- The part is the trailing arm of one hoe share. It turns on a cross shaft, so that the share can rise over stones.
- Datum: the shaft's axis; distances run rearward along the arm.
- At 0: a pressed-in bearing sleeve, 22 mm thick, lies across.
- At 340: a gas spring's eye, on an M8 cross bolt.
- At 380: the arm rests on a bar below it.
- At 430: a 30 mm square post hangs from the underside on an upright M8 screw. Its corner bracket needs an M6 screw at 485.
- At 120: a ground sensor with an M8 stud, underneath.
- Side push: 200 N at the share, 440 mm below the arm.
- Stone stop: the post bends the arm with 700 N m.
- Soil and rain. Ten a year.

The side push twists the arm with 200 × 0.44 = 88 N m. Slotted profile would be the easy choice, but it is an open section and would turn many times as far. A solid 30 mm bar has a torsion constant of 114,000 mm⁴ and twists about 0.7° between shaft and post, or 6 mm at the share; shallow grooves add a little.

The stone stop settles the alloy. At the post's screw hole 21 mm of the width is left: 700 N m / 3,150 mm³ = 222 MPa, against about 275 for 6061-T6 at yield. It holds, but with little to spare.

The bar is sawn to 528 mm, from 30 mm ahead of the shaft to 498 behind. Cross holes take the sleeve and the spring's bolt. The M6 and M8 threads underneath are blind, so soil can't get in from above. Short holes in both ends hold caps.

Three faces have grooves, 6 mm wide and 2 deep, which start behind the sleeve's shoulder.

The model, in CadQuery:

```python
"""Outer beam."""

import cadquery as cq

POST = 30
CORE_D = 6.8
SLEEVE_D = 22
BEAM_NOSE = 30
SHAFT_TAP = 18
CAP_HOLE = 7
GUSSET_TAP = 14
SENSOR_AT = 120
FLUTE_W, FLUTE_DEPTH, FLUTE_START = 6, 2, 25  # the grooves along the arms' beams and posts
GUSSET = 50
SPRING_LEAD = 40
CLEAR = {3: 3.4, 4: 4.5, 5: 5.5, 6: 6.6, 8: 9}


def revolved(place, *corners):
    """A body turned about the place's normal, from (radius, height) corners."""
    body = cq.Workplane("XZ").polyline(corners).close().revolve(360, (0, 0), (0, 1))
    return cq.Workplane(obj=body.val().moved(place.location))


def tapped(place, d, core, depth, deep):
    """A blind thread, with the tap drill's hole and point under it."""
    return revolved(place, (0, 0), (0, -deep - 0.3 * core), (core / 2, -deep), (core / 2, -depth), (d / 2, -depth), (d / 2, 0))


def drilled(place, d, depth):
    """A blind hole with the drill's point."""
    return revolved(place, (0, 0), (0, -depth - 0.3 * d), (d / 2, -depth), (d / 2, 0))


# Along z from the hoe's shaft; x is up. Grooved solid bar in place of slotted profile, which a side push on the share would twist 27 times as far
end, post, rest = 498, 430, 380  # the beam's end, its post and its lifting bar, along

result = cq.Workplane("XY", origin=(0, 0, -BEAM_NOSE)).box(POST, POST, end + BEAM_NOSE, centered=(True, True, False))

for plane, z, d in (("XZ", 0, SLEEVE_D), ("XZ", rest - SPRING_LEAD, CLEAR[8]), ("YZ", post, CLEAR[8])):
    result = result.cut(cq.Workplane(plane, origin=(0, 0, z)).circle(d / 2).extrude(POST, both=True))

# Shallow grooves along the bar; they run out at its end
flute_end = end + FLUTE_W
middle = (FLUTE_START + flute_end) / 2
for plane, x, y in (("YZ", POST / 2 - FLUTE_DEPTH, 0), ("XZ", 0, POST / 2), ("XZ", 0, -POST / 2 + FLUTE_DEPTH)):
    flute = (
        cq.Workplane(plane, origin=(x, y, middle))
        .slot2D(flute_end - FLUTE_START + FLUTE_W, FLUTE_W, 90)
        .extrude(FLUTE_DEPTH)
    )
    result = result.cut(flute)

# In the beam's underside, for the gusset and for the ground sensor: along, diameter, core, depth
for z, d, core, depth in ((post + POST / 2 + GUSSET - 10, 6, 5, GUSSET_TAP), (SENSOR_AT, 8, 6.8, SHAFT_TAP + 1)):
    place = cq.Plane(origin=(-POST / 2, 0, z), xDir=(0, 1, 0), normal=(-1, 0, 0))
    result = result.cut(tapped(place, d, core, depth, depth + 4))

for z, way in ((-BEAM_NOSE, -1), (end, 1)):
    place = cq.Plane(origin=(0, 0, z), xDir=(1, 0, 0), normal=(0, 0, way))
    result = result.cut(drilled(place, CORE_D, CAP_HOLE))
```
